Four suction cups, each 54 mm across with a G1/8 stub 6.5 mm long, have to act as one face of a robot's gripper and all land on a flat patch 140 mm square. Two vacuum sources feed them through M6 elbow fittings on the rear, so that a leak at one cup leaves half of them holding. Behind the centre stands a 44 mm stem with four M4 threads on a 34 mm circle. A distance sensor, also behind, has to see the parcel: its two eyes are 16 mm apart and look forward 32 mm from the centre, and its front lies 56 mm behind the plate. The cups stand 66 mm high when sucked in. The cups let go at about 300 N, so no greater load arises. It should be light; 400 are made a year.

The plate is both bracket and air manifold, which saves hoses to the single cups. A turned disc of 6061-T6, 134 mm across and 16 mm thick, is light and leaves depth for threads from both faces.

The cups sit on a 72 mm square. They cover 72 + 54 = 126 mm, inside the 140 mm patch, with 18 mm between neighbours.

Two 5 mm channels run through the disc's mid-thickness, each under one pair of cups. They are drilled from both rims, so each drill goes only halfway, and are closed with M6 plugs on spot faces. One rear port per channel keeps the two vacuum sources apart.

Four clear holes on the 34 mm circle take the stem's screws. An 11 mm hole lets the sensor's beam out, and a slot, 18 × 11 mm, lets the echo back from far parcels and near ones. A held parcel is 56 + 16 + 66 = 138 mm from the sensor, so the middle of its echo crosses the plate's front 16 × 72 / 138 = 8.3 mm from the receiving eye's axis, towards the beam. The eye is 8 mm across and the echo still 8 × 66 / 138 = 3.8 mm wide there, so its edge lies 10.3 mm out. A slot centred on the eye would reach only 9 mm and shade part of it. This one sits 1.5 mm off the eye, towards the beam hole, and reaches 10.5 mm, which leaves 2 mm of metal between them.

The part in CadQuery (millimetres):

```python
"""Cup plate."""

import math
import cadquery as cq

RIM_EDGE = 1
PITCH = {6: 1}
CLEAR = {4: 4.5}
G18, G18_PITCH = 9.73, 0.907      # ISO 228 G1/8
POINT = 140                       # drill point angle

HUB_FLAT = 22
STEM_RING = 34
CUP_PLATE, CUP_PLATE_T, CUP_PITCH = 134, 16, 72
CHANNEL_END, CHANNEL_PORT = 53, 40      # from the cup plate's middle to the plugs and the fittings of its air channels
SENSOR = (36, 30, 20)
SENSOR_EYES = [(-8, 0), (8, 0)]


def tapped(size, pitch, depth):
    """A cutter for a tapped blind hole, down from the origin."""
    drill_r = round(size - pitch + 0.01, 1) / 2
    drill_depth = depth + 2.5 * pitch
    tip = drill_r / math.tan(math.radians(POINT / 2))
    return (
        cq.Workplane("XZ")
        .polyline([
            (0, 0), (size / 2, 0), (size / 2, -depth), (drill_r, -depth),
            (drill_r, -drill_depth), (0, -drill_depth - tip),
        ])
        .close()
        .revolve(360, (0, 0, 0), (0, 1, 0))
    )


CUPS = [(x, y) for x in (-CUP_PITCH / 2, CUP_PITCH / 2) for y in (-CUP_PITCH / 2, CUP_PITCH / 2)]
CUP_PORTS = [(side * CUP_PITCH / 2, -side * CHANNEL_PORT) for side in (1, -1)]
CHANNELS, BEAM_Y = [(-CUP_PITCH / 2, 0), (CUP_PITCH / 2, 0)], HUB_FLAT + SENSOR[2] / 2

plate = (
    cq.Workplane("XY")
    .circle(CUP_PLATE / 2)
    .extrude(CUP_PLATE_T)
    .edges("%CIRCLE")
    .chamfer(RIM_EDGE)
    # stem screws
    .faces(">Z")
    .workplane(origin=(0, 0, 0))
    .polarArray(STEM_RING / 2, 45, 360, 4)
    .hole(CLEAR[4])
    # beam hole: the sensor looks through the plate
    .faces(">Z")
    .workplane(origin=(0, 0, 0))
    .pushPoints([(SENSOR_EYES[0][0] - 2, BEAM_Y)])
    .hole(11)
    # echo slot: a held parcel's echo slants in from the beam's side
    .faces(">Z")
    .workplane(origin=(0, 0, 0))
    .pushPoints([(SENSOR_EYES[1][0] - 1.5, BEAM_Y)])
    .slot2D(18, 11)
    .cutThruAll()
)

# cup threads G1/8
cup_thread = tapped(G18, G18_PITCH, 7.5)
for x, y in CUPS:
    plate = plate.cut(cup_thread.translate((x, y, CUP_PLATE_T)))

# fitting threads, from below
fitting_thread = tapped(6, PITCH[6], 6.5).rotate((0, 0, 0), (1, 0, 0), 180)
for x, y in CUP_PORTS:
    plate = plate.cut(fitting_thread.translate((x, y, 0)))

# air channels
plate = plate.cut(
    cq.Workplane("XZ", origin=(0, 0, CUP_PLATE_T / 2))
    .pushPoints(CHANNELS)
    .circle(5 / 2)
    .extrude(CHANNEL_END, both=True)
)

# plug spot faces and plug threads
for side in (1, -1):
    mouth = cq.Workplane("XZ", origin=(0, side * CHANNEL_END, CUP_PLATE_T / 2)).pushPoints(CHANNELS)
    plate = plate.cut(mouth.circle(8 / 2).extrude(-side * 7))
    mouth = cq.Workplane("XZ", origin=(0, side * CHANNEL_END, CUP_PLATE_T / 2)).pushPoints(CHANNELS)
    plate = plate.cut(mouth.circle(6 / 2).extrude(side * 7.5))

result = plate
```
